We need the piece that seats both tail panels on top of a drone's round tail cone. Datum: the point on the centreline where the panels' middle planes meet. They rise 12° to each side, and their root faces stand 28 mm out along them.

Each panel brings, measured fore and aft from the datum:
- an 8 mm rod, 19 aft, reaching in to 4 mm from the middle, with a flat on top and a cross hole for an M3 screw 16 out
- a 4 mm pin, 35 ahead, reaching in to 12
- a 12 x 6 servo connector, 46 aft
- a 2 mm hinge wire, 61 aft, that stands out 5 and mustn't creep out

The cone's crown lies 4 below the datum and is about 60 across. It has an opening 64 long and 30 wide from 7 aft, and a 3 mm frame inside, 25 aft, that may be notched. Each panel pushes 12 N up or down, 170 out. It lives outdoors.

Bores at two angles, connector seats and hollows in one body suit sintered PA12, which needs no tool; it is painted with its fits masked.

The rod's two bushes sit 16 mm apart. A panel's 12 N acts 146 mm beyond the outer one, so the inner one takes 12 x 146 / 16 = 110 N, only 1.5 MPa on its 9 x 8 mm. Sintered bores aren't fits, so they are 9.2 mm for bonded brass bushes, and 5.2 mm for the pins' bushes. An M3 insert from below takes the screw whose head bears on the rod's flat and draws it tight.

The body is a slim fairing about 234 long, with stubs that continue the panels' section. Three hollows leave 2 mm outer walls. The rear one is only 30 mm wide: at 34 mm it would run into the backs of the connector seats, and the shoulder behind each socket would thin from 1.3 mm at its lower edge to nothing at its upper one. At 30 mm the shoulder is 2 mm thick at its thinnest. A key, 20 x 18 mm, drops through the cone's opening and is halved over the frame, so the load doesn't rest on the skin bond alone. A blind pocket covers each hinge wire's end.

CAD program (CadQuery, mm):

```python
"""Tail saddle. x runs aft from the drone's nose, y to the right and z up from the ground; the datum lies at (1225, 0, 244)."""

import math
import cadquery as cq

SEAM = 0.09  # half of the bond line between two half shells
PLY = 3
TAIL_ROD_BUSH = (8, 9, 8)  # pin, outer diameter, length
TAIL_PIN_BUSH = (4, 5, 12)
BUSH_BOND = 0.1
FUSELAGE = [
    (0, 3.5, 190.5, 197.5, 194, 2, 2), (2, 7, 187, 200, 194, 2, 2), (7, 13, 181, 204.5, 194, 2, 2.1), (20, 25, 171, 214.5, 195, 2, 2.3),
    (50, 44, 157, 235, 198, 2, 2.6), (100, 66, 144, 262, 204, 2, 3), (160, 83, 136, 287, 212, 2, 3.3), (230, 93, 133, 305, 221, 2, 3.5),
    (320, 96, 132, 317, 229, 2, 3.7), (420, 93, 135, 320, 234, 2, 3.7), (520, 87, 137, 313, 234, 2, 3.7), (620, 80, 138, 300, 231, 2, 3.6),
    (700, 71, 140, 288, 226, 2, 3.3), (780, 61, 147, 277, 221, 2, 2.9), (880, 50, 159, 265, 216, 2, 2.4), (1000, 41, 169, 251, 212, 2, 2.1),
    (1130, 34, 177, 242, 211, 2, 2), (1260, 30, 181, 240, 211, 2, 2), (1340, 28.5, 182.5, 239.5, 211, 2, 2), (1450, 28.5, 182.5, 239.5, 211, 2, 2)]
BELLY_DRAFT = 0.025  # a flat belly rises this much from the seam, so that it leaves its mould
TAIL_KEY, TAIL_KEY_HALF, TAIL_KEY_Z = (1238, 1258), 9, (231, 235)  # it is halved into the tail frame: its ends, half width, foot and shoulder
TAIL_FRAME_X = 1250
TAIL_PANEL = ((30, -72, 120), (343, 53, 158), 0.12, 0, 0.6)  # root, tip, thickness, camber, edge
TAIL_DIHEDRAL = 12
TAIL = (1225, 0, 244)
TAIL_ROOT, TAIL_TIP = 28, TAIL_PANEL[1][0]
JOINT = 0.1  # half of the gap at a field joint
TAIL_SADDLE = [(1112, 3, 228, 238, 232, 2, 2), (1128, 11, 224, 245, 232, 2, 2), (1150, 19, 218, 254, 232, 2.4, 2), (1200, 23, 216, 261, 232, 3, 2),
               (1270, 23, 216, 259, 232, 3, 2), (1325, 22, 216, 254, 232, 3, 2), (1345, 18, 218, 252, 232, 3, 2), (1353, 10, 222, 250, 232, 3, 2), (1356, 3, 226, 248, 232, 3, 2)]
SERVO_PLUG = (12, 6)
PLUG_DEPTH = 10
PLUG_FLANGE = 1
PLUG_RIM = 1.5
PLUG_FLOAT = 0.4
TAIL_ROD, TAIL_ROD_D, TAIL_ROD_SPAN = (19, 0), TAIL_ROD_BUSH[0], (4, 192)
TAIL_PIN = (-35, 0)
TAIL_PIN_SPAN = (12, 46)
TAIL_PLUG = (46, 0)
TAIL_SCREW_Y = 16
TAIL_INSERT_TOP = -6
RUDDERVATOR = (TAIL_PANEL, (66.5, 48), (134, TAIL_TIP))  # panel, inner and outer end of the hinge
WIRE_GRIP = 5
WIRE_WAY = 4.5


def block(x0, x1, y0, y1, z0, z1):
    return cq.Workplane(origin=(x0, y0, z0)).box(x1 - x0, y1 - y0, z1 - z0, centered=False)


def post(d, z0, z1, x=0, y=0):
    """A cylinder along z."""
    return cq.Workplane(origin=(x, y, z0)).circle(d / 2).extrude(z1 - z0)


def spanwise(d, at, y0, y1):
    """A cylinder along y through the point (x, z) of a section."""
    return cq.Workplane("XZ", origin=(0, y0, 0)).moveTo(*at).circle(d / 2).extrude(y0 - y1)


def window(at, size, radius, y0, y1):
    """A rounded rectangle about (x, z), drawn out along y."""
    return cq.Workplane("XZ", origin=(0, y0, 0)).moveTo(*at).rect(*size).extrude(y0 - y1).edges("|Y").fillet(radius)


def spline(points):
    return cq.Edge.makeSpline(points, parameters=list(range(len(points))))


def blend(rows, x):
    """The sizes at x, on smooth curves through the rows that never overshoot them."""
    k = max(0, min(len(rows) - 2, sum(row[0] <= x for row in rows) - 1))
    step = lambda i: rows[i + 1][0] - rows[i][0]
    rate = lambda i, c: (rows[i + 1][c] - rows[i][c]) / step(i)

    def slope(i, c):
        if i in (0, len(rows) - 1):
            return rate(min(i, len(rows) - 2), c)
        a, b = rate(i - 1, c), rate(i, c)
        mean = (a * step(i) + b * step(i - 1)) / (step(i - 1) + step(i))
        return math.copysign(min(abs(mean), 3 * abs(a), 3 * abs(b)), a) if a * b > 0 else 0

    t, h = (x - rows[k][0]) / step(k), step(k)
    return [(1 + 2 * t) * (1 - t) ** 2 * rows[k][c] + t * (1 - t) ** 2 * h * slope(k, c) + t * t * (3 - 2 * t) * rows[k + 1][c] + t * t * (t - 1) * h * slope(k + 1, c)
            for c in range(1, len(rows[0]))]


def stations(a, b, count):
    """Places from a to b that lie closer toward both ends."""
    return [a + (b - a) * (0.2 * k / (count - 1) + 0.4 * (1 - math.cos(math.pi * k / (count - 1)))) for k in range(count)]


def sunk(surface, station, t, depth, axis):
    """The point of surface(station, t) moved within its station's plane until it lies depth under the surface."""
    point = surface(station, t)
    if not depth:
        return point
    along = surface(station + 0.05, t) - surface(station - 0.05, t)
    across = surface(station, min(t + 1e-4, 1)) - surface(station, max(t - 1e-4, 0))
    inward = along.cross(across).normalized()
    inward = inward - axis * inward.dot(axis)
    return point + inward * (depth / inward.dot(inward))


def hull_point(rows, x, t, depth=0):
    """On the right half of a body through rows; t runs from 0 at the keel to 1 at the crown."""

    def surface(x, t):
        half, keel, crown, mid, above, below = blend(rows, x)
        c, s = math.sin(math.pi * t), abs(math.cos(math.pi * t))
        n = above if t > 0.5 else below
        k = (c**n + s**n) ** (-1 / n)
        y = (half - SEAM) * c * k
        high = crown - mid if t > 0.5 else keel - mid + BELLY_DRAFT * y * min(n - 2, 1)
        return cq.Vector(x, SEAM + y, mid + high * s * k)

    point = sunk(surface, x, t, depth, cq.Vector(1, 0, 0))
    return cq.Vector(x, 0, point.z) if t in (0, 1) else point


def hull_line(rows, x, depth=0, count=20):
    return [hull_point(rows, x, k / count, depth) for k in range(count + 1)]


def whole_section(points):
    """Both halves as one curve from the keel round to the keel."""
    return cq.Wire.assembleEdges([spline(points + [cq.Vector(p.x, -p.y, p.z) for p in points[-2::-1]])])


def hull(rows, x0, x1, count, depth=0):
    return cq.Workplane(obj=cq.Solid.makeLoft([whole_section(hull_line(rows, x, depth)) for x in stations(x0, x1, count)]))


def naca(u):
    """Half thickness over thickness, and camber over its greatest value, at the share u of the chord."""
    return 5 * (0.2969 * u**0.5 - 0.126 * u - 0.3516 * u**2 + 0.2843 * u**3 - 0.1036 * u**4), (0.8 * u - u * u) / 0.16 if u < 0.4 else (0.2 + 0.8 * u - u * u) / 0.36


def edges_at(panel, y):
    """Leading and trailing edge at y."""
    root, tip = panel[:2]
    share = (y - root[0]) / (tip[0] - root[0])
    return [a + (b - a) * share for a, b in zip(root[1:], tip[1:])]


def foil_point(panel, lead, trail, t, side):
    """(x, z) on the upper (side 1) or lower (side -1) face of a section; t runs from its nose to its tail."""
    thickness, camber, edge = panel[2:]
    half, bow = naca(t * t)
    return lead + (trail - lead) * t * t, (trail - lead) * (camber * bow + side * thickness * half) + side * (edge * t * t + SEAM)


def skin_height(panel, x, y, side):
    lead, trail = edges_at(panel, y)
    return foil_point(panel, lead, trail, math.sqrt((x - lead) / (trail - lead)), side)[1]


def foil_ring(panel, lead, trail):
    """(x, z) from the lower trailing edge round the nose to the upper one."""
    lower, upper = ([foil_point(panel, lead, trail, k / 16, side) for k in range(17)] for side in (-1, 1))
    return lower[:0:-1] + [(upper[0][0], 0)] + upper[1:]


def foil(panel, y):
    """The section at y as a closed wire."""
    points = [cq.Vector(x, y, z) for x, z in foil_ring(panel, *edges_at(panel, y))]
    return cq.Wire.assembleEdges([spline(points), cq.Edge.makeLine(points[-1], points[0])])


def panel_body(panel, y0, y1):
    return cq.Workplane(obj=cq.Solid.makeLoft([foil(panel, y) for y in (y0, y1)], True))


def hinge_point(panel, x, y):
    return cq.Vector(x, y, sum(skin_height(panel, x, y, side) for side in (1, -1)) / 2)


def wire_at(surface, y):
    """(x, z) where the hinge wire passes the section at y."""
    panel, inner, outer = surface
    start = hinge_point(panel, *inner)
    along = hinge_point(panel, *outer) - start
    at = start + along * ((y - start.y) / along.y)
    return at.x, at.z


def grown(size, by):
    return size[0] + 2 * by, size[1] + 2 * by


def socket_seat(at, size, y):
    """For a socket whose joint is at y: the way of its leads, its seat on a shoulder, and room for the plug's flange."""
    steps = ((-1.2, PLUG_DEPTH + 8), (0.1, PLUG_DEPTH), (PLUG_RIM + PLUG_FLOAT + 0.2, PLUG_FLANGE + 0.2))
    way, seat, mouth = (window(at, grown(size, by), 1.5, y - depth, y + JOINT) for by, depth in steps)
    return way.union(seat).union(mouth)


def bush_seat(d, y0, y1, at):
    """The bore for a bush that starts at y0; it runs on to y1."""
    return spanwise(d + 2 * BUSH_BOND, at, y0, y1)


def pin_socket(bush, at, tip, y):
    """A bush's seat at the joint y, and room behind it up to the pin's tip."""
    pin, d, length = bush
    return bush_seat(d, y - JOINT - length, y, at).union(spanwise(pin + 0.5, at, tip - 0.5, y))


def on_tail(body):
    """A body drawn in the right tail panel's frame, put in its place."""
    return body.rotate((0, 0, 0), (1, 0, 0), TAIL_DIHEDRAL).translate(TAIL)


stub = on_tail(panel_body(TAIL_PANEL, 8, TAIL_ROOT - JOINT))
sockets = [bush_seat(TAIL_ROD_BUSH[1], TAIL_ROD_SPAN[0], TAIL_ROOT, TAIL_ROD), spanwise(TAIL_ROD_D + 0.4, TAIL_ROD, TAIL_ROD_SPAN[0] - 0.5, TAIL_ROOT),
           pin_socket(TAIL_PIN_BUSH, TAIL_PIN, TAIL_PIN_SPAN[0], TAIL_ROOT), socket_seat(TAIL_PLUG, SERVO_PLUG, TAIL_ROOT),
           spanwise(WIRE_WAY, wire_at(RUDDERVATOR, TAIL_ROOT - WIRE_GRIP / 2), TAIL_ROOT - WIRE_GRIP, TAIL_ROOT),
           *(post(d, z0, z1, TAIL_ROD[0], TAIL_SCREW_Y) for d, z0, z1 in ((3.4, -8, 8), (6.2, 0, 20), (4, -20, TAIL_INSERT_TOP)))]

saddle = hull(TAIL_SADDLE, TAIL_SADDLE[0][0], TAIL_SADDLE[-1][0], 24).union(stub).union(stub.mirror("XZ"))
room = hull(TAIL_SADDLE, 1135, 1342, 18, 2)
# The rear hollow is narrower, to leave a shoulder behind each socket
for x0, x1, half in ((1140, 1184, 17), (1196, 1234, 17), (TAIL_KEY[1] + 1, 1338, 15)):
    saddle = saddle.cut(room.intersect(block(x0, x1, -half, half, 225, 270)))
saddle = (
    saddle.cut(hull(FUSELAGE, 0, FUSELAGE[-1][0], 48, -0.1))
    .union(block(*TAIL_KEY, -TAIL_KEY_HALF, TAIL_KEY_HALF, TAIL_KEY_Z[0], 245))
    .cut(block(TAIL_FRAME_X - 0.1, TAIL_FRAME_X + PLY + 0.1, -TAIL_KEY_HALF, TAIL_KEY_HALF, *TAIL_KEY_Z))
)
for socket in map(on_tail, sockets):
    saddle = saddle.cut(socket).cut(socket.mirror("XZ"))

result = saddle
```
